An obstacle sensor plugs into a drone's deck, and this is the main part of its housing, 200,000 a year; a lid closes it 6.4 mm right of the centreline and a bezel joins it 15.3 ahead of the datum, which is the rotor pattern's centre at the height of the socket's seat. The socket is 15.7 wide and runs from 18.15 ahead to 2.65 behind, with a catching edge 5.6 below the seat and, on its left, a 1.4 mm key rib 1.5 ahead that stands in by 1.1 mm. Inside, a board 16.8 x 16.9 x 0.8 lies 19.4 up, from 13.2 ahead to 3.7 behind, with infrared emitters above and receivers below that look left and rearward and must not see each other directly; a plug 8.2 long, with a waist 1.6 thick and 2 high just above the seat, must float 14.3 ahead. A pull of about 10 N should free the sensor, which a like catch on the lid helps to hold. The lid also has a finger that shuts the plug in, 4.4 right of the centreline, and two 1.7 mm screws, 13 and 2.5 ahead and 8.6 up.

Board and plug go in from the side, so the housing is an ABS shell with 1.1 mm walls, open toward the lid and drawn sideways. Its neck clears the socket by 0.15 mm. A 6 mm wide tongue, freed by two slits, carries a catch 0.8 mm proud with a 50° ramp, so it lets go under a pull without a button. A notch 2 mm wide passes the key rib.

Ledges hold the board, and a lip above its edge leaves room for sealant. Each 4 mm port, left and rear, is split by a 1.1 mm bar level with the board, so board and bar together part the emitters from the receivers. The left port lies along the draw; the rear one needs a slide, which it earns because the sensor must see behind.

A fork, which the lid's finger shuts, grips the plug's waist with 0.3 mm of float each way, so that the plug finds its socket. Two bosses take the lid's screws.

The part in build123d (millimetres):

```python
"""Turret shell, the main part of the sensor's housing. Ahead is -y, left is +x, and z = 0 lies 53.4 below the socket's seat."""

import functools
import math
from build123d import *

THIN = 1.1
DRAFT = 1
PILOT = 1.4
BOSS = 3.6
SOCKET_Z, LEDGE_Z, SLIT_Z = 47.8, 53.4, 57            # lower edge of the turret's socket, its seat, and the root of its catches
TURRET_KEY = (-2.2, -0.8)                             # a rib on the socket's left side lets the turret in one way only
HEAD_X, HEAD_Y, HEAD_Z, HEAD_FACET, BEZEL_Y = 9.7, (-19.5, 5), (66.5, 80), 1.7, -15.3
NECK_X, NECK_Y, NECK_FACET, TURRET_SPLIT = 7.7, (-18, 2.5), 0.8, -6.4
BEAM_Y, BEAM_Z, BEAM_D = -4.8, 73.2, 4
TURRET_SCREWS, IR_Z, IR_Y = [(-13, 62), (-2.5, 62)], 72.8, (-13.2, 3.7)
SEPTUM = (BEAM_Z - 0.55, BEAM_Z + 0.55)               # parts each port into the emitter's opening and the receiver's
HEADER_Y = -14.3
FLOAT = 0.3
HEADER_X, HEADER_WAIST, SHELF_Z = 4.1, 0.8, (LEDGE_Z + 0.2, LEDGE_Z + 2.2)   # half the plug's length, half its waist's thickness, and the heights of the fork that holds it
IR_LEDGES = [(IR_Y[0] + 0.2, IR_Y[0] + 2.8), (IR_Y[1] - 2.4, HEAD_Y[1] - 0.7)]
IR_BOARD_X = 8.4
SMALL_BOARD_T = 0.8


def slope(length, draft=DRAFT):
    return abs(length) * math.tan(math.radians(draft))


def rect(x0, x1, y0, y1, r=0):
    return [(x1, y0, r), (x1, y1, r), (x0, y1, r), (x0, y0, r)]


def level(points, z):
    return [(p[0], p[1], z, p[-1]) for p in points]


def inset(points, by):
    """An anticlockwise outline drawn in on all sides; corner radii follow."""
    out = []
    for a, p, b in zip(points[-1:] + points, points, points[1:] + points[:1]):
        u, v = Vector(p[0] - a[0], p[1] - a[1]).normalized(), Vector(b[0] - p[0], b[1] - p[1]).normalized()
        move = Vector(-u.Y - v.Y, u.X + v.X) * (by / (1 + u.dot(v)))
        radius = p[-1] and max(p[-1] - math.copysign(1, u.cross(v).Z) * by, 0.2)
        out.append((p[0] + move.X, p[1] + move.Y, *p[2:-1], radius))
    return out


def outline(points):
    """A closed wire through (x, y, z, corner radius)."""
    at, corners, edges = [Vector(p[:3]) for p in points], [], []
    for a, p, b, (*_, r) in zip(at[-1:] + at, at, at[1:] + at[:1], points):
        u, v = (a - p).normalized(), (b - p).normalized()
        back = r / math.tan(math.radians(u.get_angle(v)) / 2)
        corners.append((p + u * back, p + v * back, u))
    for (start, end, u), (following, _, _) in zip(corners, corners[1:] + corners[:1]):
        if (end - start).length > 1e-6:
            edges.append(Edge.make_tangent_arc(start, -u, end))
        edges.append(Edge.make_line(end, following))
    return Wire(edges)


def skin(rings, on=Plane.XY):
    """A solid lofted from outline to outline."""
    return Solid.make_loft([on * outline(r) for r in rings], ruled=True)


def prism(points, z0, z1, draft=DRAFT, on=Plane.XY):
    """An outline (x, y, corner radius) extruded from z0 to z1; it narrows by the draft."""
    if not draft:
        return Solid.extrude(on * Face(outline(level(points, z0))), on.z_dir * (z1 - z0))
    return skin([level(points, z0), level(inset(points, slope(z1 - z0, draft)), z1)], on)


def peg(x, y, z0, z1, d, draft=DRAFT, on=Plane.XY):
    """A boss, pin or hole that is d across at z0 and narrows toward z1."""
    base = Plane(on.from_local_coords((x, y, z0)), on.x_dir, on.z_dir * math.copysign(1, z1 - z0))
    if not draft:
        return Solid.make_cylinder(d / 2, abs(z1 - z0), base)
    return Solid.make_cone(d / 2, d / 2 - slope(z1 - z0, draft), abs(z1 - z0), base)


FRONT, SIDE = Plane.XZ, Plane.YZ     # sketch planes: (x, z) with heights along -y, and (y, z) with heights along +x


def turret_half(plan, end, wall=0):
    """A drafted block from the turret's seam to its side at x = end, with a facet along its upper and lower edge there."""
    way = math.copysign(1, end)
    with BuildPart() as block:
        add(prism(inset(plan, wall), TURRET_SPLIT - way * bool(wall), end - way * wall, 0.6, SIDE))
        face = block.faces().sort_by(Axis.X)[-1 if way > 0 else 0]
        chamfer(face.edges().filter_by(lambda e: abs(e.tangent_at().Y) > 0.9), HEAD_FACET - wall * (2 - math.sqrt(2)))
    return block.part.solid()


def head_plan():
    return rect(HEAD_Y[0] - 3, HEAD_Y[1], HEAD_Z[0] - 0.1, HEAD_Z[1] + 0.1)


def turret_room(way, wall=THIN):
    neck = [(NECK_Y[1], SOCKET_Z - 5, 0), (NECK_Y[1], HEAD_Z[0] + 4, 0), (BEZEL_Y + 1, HEAD_Z[0] + 4, 0), (BEZEL_Y + 1, HEAD_Z[0] - 0.15, 0),
            (NECK_Y[0], HEAD_Z[0] - 0.15, 0), (NECK_Y[0], SOCKET_Z - 5, 0)]
    return [turret_half(head_plan(), way * HEAD_X, wall), prism(inset(neck, wall), TURRET_SPLIT - way, way * (NECK_X - wall), 0.6, SIDE)]


def bezel_zone(draft=0.6):
    """All ahead of the head's front edge."""
    return prism([(TURRET_SPLIT, BEZEL_Y, 0), (-14, BEZEL_Y + slope(14 + TURRET_SPLIT, draft), 0), (-14, -30, 0), (14, -30, 0),
                  (14, BEZEL_Y + slope(14 - TURRET_SPLIT, draft), 0)], HEAD_Z[0] - 0.15, 90, 0)


def turret_side(way):
    """One side of head and neck, with the catch that holds it in the deck's socket; a pull of about 10 N lifts it off its 50 degree ramps and out of its socket."""
    middle, inner = sum(NECK_Y) / 2, NECK_X - THIN
    neck = [(NECK_Y[1], LEDGE_Z, 0), (NECK_Y[1], HEAD_Z[0] + 1, 0), (BEZEL_Y + 0.5, HEAD_Z[0] + 1, 0), (BEZEL_Y + 0.5, HEAD_Z[0] - 0.16, 0),
            (NECK_Y[0], HEAD_Z[0] - 0.16, 0), (NECK_Y[0], LEDGE_Z, 0)]
    catch = [(inner, SOCKET_Z - 2.4, 0), (NECK_X - 0.1, SOCKET_Z - 2.4, 0), (NECK_X + 0.8, SOCKET_Z - 0.9, 0), (NECK_X + 0.8, SOCKET_Z - 0.57, 0),
             (NECK_X, SOCKET_Z + 0.1, 0), (NECK_X, LEDGE_Z + 1, 0), (inner, LEDGE_Z + 1, 0)]
    with BuildPart() as side:
        add(turret_half(head_plan(), way * HEAD_X))
        add(bezel_zone(), mode=Mode.SUBTRACT)
        ends = [level(neck, TURRET_SPLIT), level(inset(neck, slope(way * NECK_X - TURRET_SPLIT, 0.6)), way * (NECK_X - NECK_FACET))]
        add(skin([*ends, [(y + NECK_FACET * ((y < BEZEL_Y) - (y > 0)), z, way * NECK_X, 0) for y, z, *_ in ends[1]]], SIDE))
        add(turret_room(way), mode=Mode.SUBTRACT)
        add(prism([(way * x, z, r) for x, z, r in catch][::way], -middle - 3, -middle + 3, 0, FRONT))
        add([prism(rect(middle + s * 3.55 - 0.55, middle + s * 3.55 + 0.55, SOCKET_Z - 3, SLIT_Z, 0.4), way * (inner - 0.1), way * (NECK_X + 1), 0,
                   SIDE) for s in (1, -1)], mode=Mode.SUBTRACT)
        # the infrared board's slot: ledges under its corners, and a lip over its edges that holds the sealant
        wall, lip = way * (HEAD_X - 0.8), IR_Z + SMALL_BOARD_T + 0.15
        corner = HEAD_X - 3.4 if way > 0 else TURRET_SPLIT - 0.2
        add([prism(rect(*ends, IR_Z - 1.25, IR_Z - 0.05), wall, corner, 0.6, SIDE) for ends in IR_LEDGES])
        add([prism(rect(IR_LEDGES[0][0], IR_LEDGES[1][1], lip, lip + 1.3), wall, way * (IR_BOARD_X - 0.7), 0.6, SIDE),
             prism(rect(IR_Y[1] - 0.8, IR_LEDGES[1][1], lip, lip + 1.3), wall, TURRET_SPLIT, 0.6, SIDE)])
        add(port(peg(BEAM_Y, BEAM_Z, way * (IR_BOARD_X - 0.8), way * (HEAD_X + 1), BEAM_D, 0, SIDE)), mode=Mode.SUBTRACT)
    return side.part


def port(bore):
    """The emitter's opening and the receiver's, on either side of the septum."""
    return list((bore - prism(rect(-30, 30, -30, 30), *SEPTUM, 0)).solids())


def rear_port():
    return port(peg(0, BEAM_Z, -IR_Y[1] + 0.9, -HEAD_Y[1] - 12, BEAM_D, -0.6, FRONT))


def plug_slot():
    return HEADER_Y - HEADER_WAIST - FLOAT, HEADER_Y + HEADER_WAIST + FLOAT


@functools.cache
def make_turret_shell():
    with BuildPart() as shell:
        add(turret_side(1))
        # screw bosses, the fork that holds the plug, and the notch for the socket's key rib
        add([peg(y, z, TURRET_SPLIT + 1.4, NECK_X - 0.8, BOSS - 0.2, -0.6, SIDE) for y, z in TURRET_SCREWS])
        add([peg(y, z, TURRET_SPLIT + 1.4, NECK_X - 3, PILOT, 0.6, SIDE) for y, z in TURRET_SCREWS], mode=Mode.SUBTRACT)
        shelf = prism(rect(NECK_Y[0] + 0.8, plug_slot()[1] + 1.3, *SHELF_Z), NECK_X - 0.9, -HEADER_X - FLOAT, 0.6, SIDE)
        add(shelf - prism(rect(*plug_slot(), LEDGE_Z - 1, SHELF_Z[1] + 1), HEADER_X + FLOAT, -NECK_X, -0.6, SIDE))
        add([*rear_port(), key_notch()], mode=Mode.SUBTRACT)
    return shell.part


def key_notch():
    return prism(rect(TURRET_KEY[0] - 0.3, TURRET_KEY[1] + 0.3, LEDGE_Z - 1, SLIT_Z, 0.3), NECK_X - THIN - 0.1, NECK_X + 1, 0, SIDE)


result = make_turret_shell()
```
